Two equal joint drives of a robot arm, one turning the arm on its base and one lifting it, sit in this housing with their axes crossing at right angles, as close together as they fit. Measured from the mouth that it enters, each drive has a 110 mm register, a flange that seats 12 mm in, a 91 mm body behind it and a slimmer tail that ends 84.2 mm in, and is held by 12 M4 screws and a 2 mm dowel on a 102 mm circle under a 117 mm ring; it puts up to 204 N m on the housing. An 80 mm round drive board must be reachable from outside, its plate held by three M3 screws (60 mm from the centre at ±55°, 65 mm at 180°) and the splash-proof lid by three more (70 mm at 0°, 58 mm at ±90°), each through a 6 mm foot that sinks 1.5 mm into the housing, and 600 housings are needed a year.

Two crossing drives and a board in one shell make a hollow that only a core can form, so this is an A356 sand casting with 4.5 mm walls.

The column's mouth stands 131 mm from the crossing point. The column drive's tail then ends 46.8 mm from that point, and the other drive's body reaches 45.5 mm, which leaves 1.3 mm. The barrel's mouth is 78 mm out.

Each mouth is bored to 110 mm down to a ledge, with a 94 mm way through it for the 91 mm body. The ledge is about 13 mm deep, and the M4 threads in it run 9 mm.

The barrel's back is cut off at a slant of 28° for the board. An inward rim there, 7 mm thick, takes the screws of plate and lid, and the core leaves through this opening and both mouths. Only the mouths and this seat are milled. The column is 117 mm across, flush with the ring.

CAD program (CadQuery, mm):

```python
"""Shoulder housing. The origin is where the drives' axes cross. The column runs along +z, which points down to the base in the arm, and the barrel along -y."""

import math
import cadquery as cq


class Sizes(dict):
    def __getattr__(self, name):
        return self[name]


SLIP = 0.03
LEAD_IN = 0.5
PITCH = {2: 0.4, 2.5: 0.45, 3: 0.5, 4: 0.7, 6: 1, 8: 0.75, 12: 1, 20: 1.5}
DRILL_POINT = 140


def cartridge(**sizes):
    """Adds the levels along the axis: z = 0 is the housing's mouth, +z is toward the link."""
    j = Sizes(**sizes)
    j.race_top = j.ring - j.lip
    j.race_foot = j.race_top - j.race
    j.brim_foot = j.race_foot - BRIM
    j.seat = j.brim_foot - j.flange
    j.stator_top = j.seat - 1.5
    j.shield_top = j.stator_top - j.stator_l - 3
    j.rear_bearing = j.shield_top + 0.5 - j.bearing_w
    j.brake_top = j.rear_bearing - BRAKE_SPIGOT - SPIGOT_GAP
    j.brake_foot = j.brake_top - j.brake_l
    j.tail = j.brake_foot - MOUNT_HEIGHT - READ_HEAD
    return j


BRIM = 3
BRAKE_SPIGOT = 1.5
SPIGOT_GAP = 0.1
MOUNT_HEIGHT = 6
READ_HEAD = 2
HOUSING_PIN = 2
PIN_L = 8
LARGE = cartridge(
    outer=110, circle=102, screws=12, screw=4, ring=16, lip=2.5, race=18, flange=4.5, mouth=94, pin_circle=102,
    stator_l=32, bearing_w=7, brake_l=14)
SHOULDER = Sizes(joint=LARGE, column=58.5, waist=0, height=131, mouth=58.5, length=78, head=65.5, rim=43, tilt=28, front=(62, 23), back=(66, 42), side=(38, 14),
                 wall=4.5, screw=3, notches=(0, 90, -90))
STOCK = 2  # on cast faces that are machined
MOUTH_LEDGE, RIM_LEDGE, RIM_THICK = 13, 12.5, 7
PLATE_SCREWS = (55, -55, 180)
SCREW_INSET = 7.5
FOOT = 6
FOOT_SINK = 1.5
FOOT_SEAT = FOOT + 0.5


def polar(radius, angle):
    return radius * math.cos(math.radians(angle)), radius * math.sin(math.radians(angle))


def circle_of(diameter, count, start=0):
    return [polar(diameter / 2, start + 360 * k / count) for k in range(count)]


def chamfered(profile):
    """A profile of (r, z) corners; a third number breaks that corner."""
    points = []
    for before, p, after in zip(profile[-1:] + profile, profile, profile[1:] + profile):
        here = cq.Vector(*p[:2])
        points += [here + (cq.Vector(*q[:2]) - here).normalized() * p[2] for q in (before, after)] if len(p) > 2 else [here]
    return [(p.x, p.y) for p in points]


def spun(profile, at=cq.Location()):
    return cq.Workplane("XZ").polyline(chamfered(profile)).close().revolve(360, (0, 0), (0, 1)).val().moved(at)


def holes(kind, d, points, z, depth):
    """A group of "ream", "tap" or "sink" (flat-bottomed) holes that start at z and run along -z."""
    core = round(d - PITCH[d], 1 if d > 3 else 2) if kind == "tap" else round(d - 0.2, 1) if kind == "ream" else d
    drilled = depth if kind == "sink" else depth + (2 * PITCH[d] + 0.5 if kind == "tap" else 1)
    return Sizes(kind=kind, d=d, core=core, points=points, z=z, depth=depth, drilled=drilled)


def bores(g, at):
    """What a hole group takes away."""
    bore = g.core
    tip = 0 if g.kind == "sink" else bore / 2 / math.tan(math.radians(DRILL_POINT / 2))
    steps = [(0, 0), (g.d / 2, 0), (g.d / 2, g.depth), *([(bore / 2, g.depth), (bore / 2, g.drilled)] if g.drilled > g.depth else []), (0, g.drilled + tip)]
    one = spun([(r, g.z - s) for r, s in steps])
    return cq.Compound.makeCompound([one.moved(at * cq.Location((x, y, 0))) for x, y in g.points])


def housing_bolts(j):
    return circle_of(j.circle, j.screws)


def housing_pin(j):
    return [polar(j.pin_circle / 2, 180 / j.screws)]


def pin_foot(j):
    return j.brim_foot - 0.5 - PIN_L


def in_housing(h, x, y, z, wall):
    """Whether a point lies in the barrel, the column or the blend between them, wall under the skin."""
    tilt = math.radians(h.tilt)
    past = math.hypot(1.6 * max((y - h.rim) * math.cos(tilt) - z * math.sin(tilt) - 5, 0), 2 * max(y - h.rim - 0.85 * h.head * math.tan(tilt), 0))
    swell = h.head - (h.head - h.mouth) * (min(y - 15, 0) / (h.length + 15)) ** 2
    column = h.column - h.waist * math.cos(math.pi / 2 * min(max(z, 0) / h.height, 1) ** 3) ** 2
    off_barrel, off_column = math.hypot(x, z, past) - swell + wall, math.hypot(x, y, 2 * min(z - 15, 0) ** 2 / h.head) - column + wall
    lean = y * y / (x * x + y * y + 1e-9)
    up, out = (s + (k + wall - s) * lean for s, k in zip(h.side, h.front if y < 0 else h.back))
    return max(1 - off_barrel / up, 0) ** 2.7 + max(1 - off_column / out, 0) ** 2.7 > 1


def to_skin(h, start, way, wall):
    (x, y, z), (dx, dy, dz), near, far = start.toTuple(), way.toTuple(), 0, 200
    while far - near > 1e-4:
        s = (near + far) / 2
        near, far = (s, far) if in_housing(h, x + dx * s, y + dy * s, z + dz * s, wall) else (near, s)
    return start + way * near


def half_outline(h, start, along, wall, count=20):
    """Points round the +x half of the housing's section in the plane of x and along."""
    a, b = (to_skin(h, start, along * k, wall) for k in (-1, 1))
    middle, half = (a + b) * 0.5, (b - a) * 0.5
    turns = (math.pi * k / count for k in range(count + 1))
    return [to_skin(h, middle, (cq.Vector(h.head * math.sin(t), 0, 0) - half * math.cos(t)).normalized(), wall) for t in turns]


def half_curve(points):
    ends = [cq.Vector((points[1] - points[0]).Length, 0, 0), cq.Vector(-(points[-1] - points[-2]).Length, 0, 0)]
    return cq.Edge.makeSpline(points, tangents=ends, parameters=list(range(len(points))), scale=False)


def whole_face(points):
    return cq.Face.makeFromWires(cq.Wire.assembleEdges([half_curve(points), half_curve(points).mirror("YZ")]))


def mirrored_loft(rows):
    loft = cq.Solid.makeLoft([cq.Wire.assembleEdges([half_curve(row)]) for row in rows])
    side = cq.Workplane(obj=loft).faces("%BSPLINE").val()
    return cq.Solid.makeSolid(cq.Shell.makeShell([side, side.mirror("YZ"), whole_face(rows[0]), whole_face(rows[-1])])).fix()


def housing_body(h, wall=0.0, count=40):
    """A loft through sections that fan from the column's mouth round to the barrel's."""
    rows, over = [], STOCK + 1 + bool(wall)
    for s in (k / (count - 1) for k in range(count)):
        turn = math.radians(90 * max((s - 0.2) / 0.8, 0) ** 2)
        along = cq.Vector(0, math.cos(turn), -math.sin(turn))
        pivot = cq.Vector(0, -h.length - over, h.head + 10 + (h.height + over - h.head - 10) * (1 - s) ** 4)
        rows.append(half_outline(h, pivot + along * min(-pivot.y / max(along.y, 1e-6), pivot.z / max(-along.z, 1e-6)), along, wall))
    return cq.Workplane(obj=mirrored_loft(rows))


def mouths(h):
    """The frames of the column's and the barrel's cartridge."""
    return cq.Location((0, 0, h.height), (0, 0, 1), 90), cq.Location((0, -h.length, 0), (1, 0, 0), 90)


def rim(h):
    """The cover's seat: z points out of the housing, y toward the cover's deep side."""
    return cq.Location((0, h.rim, 0), (1, 0, 0), -90 - h.tilt)


def beyond(at):
    """A block that covers everything on the +z side of a frame."""
    return cq.Workplane("XY").box(500, 500, 250, centered=(True, True, False)).val().moved(at)


def on_rim(h, point):
    return cq.Plane(rim(h)).toLocalCoords(point)


def rim_outline(h, inset):
    seat = cq.Plane(rim(h))
    return [cq.Vector(p.x, p.y, 0) for p in (on_rim(h, q) for q in half_outline(h, seat.origin, seat.yDir, inset))]


def rim_places(h, angles, inset=SCREW_INSET):
    """Points inset from the rim; 0 degrees is the side of the column."""
    seat = cq.Plane(rim(h))
    ways = [seat.xDir * math.sin(math.radians(a)) - seat.yDir * math.cos(math.radians(a)) for a in angles]
    return [(round(p.x, 1), round(p.y, 1)) for p in (on_rim(h, to_skin(h, seat.origin, way, inset)) for way in ways)]


def plate_places(h):
    return rim_places(h, PLATE_SCREWS, SCREW_INSET + 0.5)


def mouth_profile(j, stock=0.0):
    """What is taken out of a mouth: the pilot of the cartridge, and the way through its ledge."""
    r, way, foot = j.outer / 2 - stock, j.mouth / 2 - stock, j.seat - MOUTH_LEDGE - 1
    return [(0, 20), (r + (0 if stock else LEAD_IN), 20), *([] if stock else [(r + LEAD_IN, 0), (r, -LEAD_IN)]), (r, j.seat + stock), (way, j.seat + stock), (way, foot), (0, foot)]


def mouth_holes(j):
    return [holes("tap", j.screw, housing_bolts(j), j.seat, 2 * j.screw + 1), holes("ream", HOUSING_PIN + SLIP, housing_pin(j), j.seat, j.seat - pin_foot(j))]


def rim_holes(h):
    cover = rim_places(h, h.notches)
    return [holes("sink", FOOT_SEAT, cover, 0, FOOT_SINK), holes("tap", h.screw, cover, -FOOT_SINK, RIM_THICK + 2 - FOOT_SINK), holes("tap", h.screw, plate_places(h), 0, RIM_THICK + 2)]


def housing_room(h):
    """The cored room, with ledges left standing at both mouths and at the rim."""
    j = h.joint
    ledge = j.seat - MOUTH_LEDGE
    room = housing_body(h, h.wall).cut(beyond(rim(h) * cq.Location((0, 0, -RIM_THICK))))
    for at, r in zip(mouths(h), (h.column + 1, h.mouth + 1)):
        room = room.cut(spun([(0, 30), (0, ledge + 1), (j.mouth / 2 - STOCK - 1, ledge + 1), (r, ledge - 5, 2.5), (r, 30)], at))
    for at in mouths(h):
        room = room.union(spun(mouth_profile(j, STOCK)[:-2] + [(j.mouth / 2 - STOCK, j.tail + 5, 3), (0, j.tail + 5)], at))
    opening = cq.Solid.extrudeLinear(whole_face(rim_outline(h, RIM_LEDGE)), cq.Vector(0, 0, RIM_THICK + 21))
    return room.union(opening.moved(rim(h) * cq.Location((0, 0, -RIM_THICK - 1))))


h = SHOULDER

housing = housing_body(h)
for at in (*mouths(h), rim(h)):
    housing = housing.cut(beyond(at))
housing = housing.cut(housing_room(h))
for at in mouths(h):
    housing = housing.cut(spun(mouth_profile(h.joint), at))
    for group in mouth_holes(h.joint):
        housing = housing.cut(bores(group, at))
for group in rim_holes(h):
    housing = housing.cut(bores(group, rim(h)))

result = housing
```
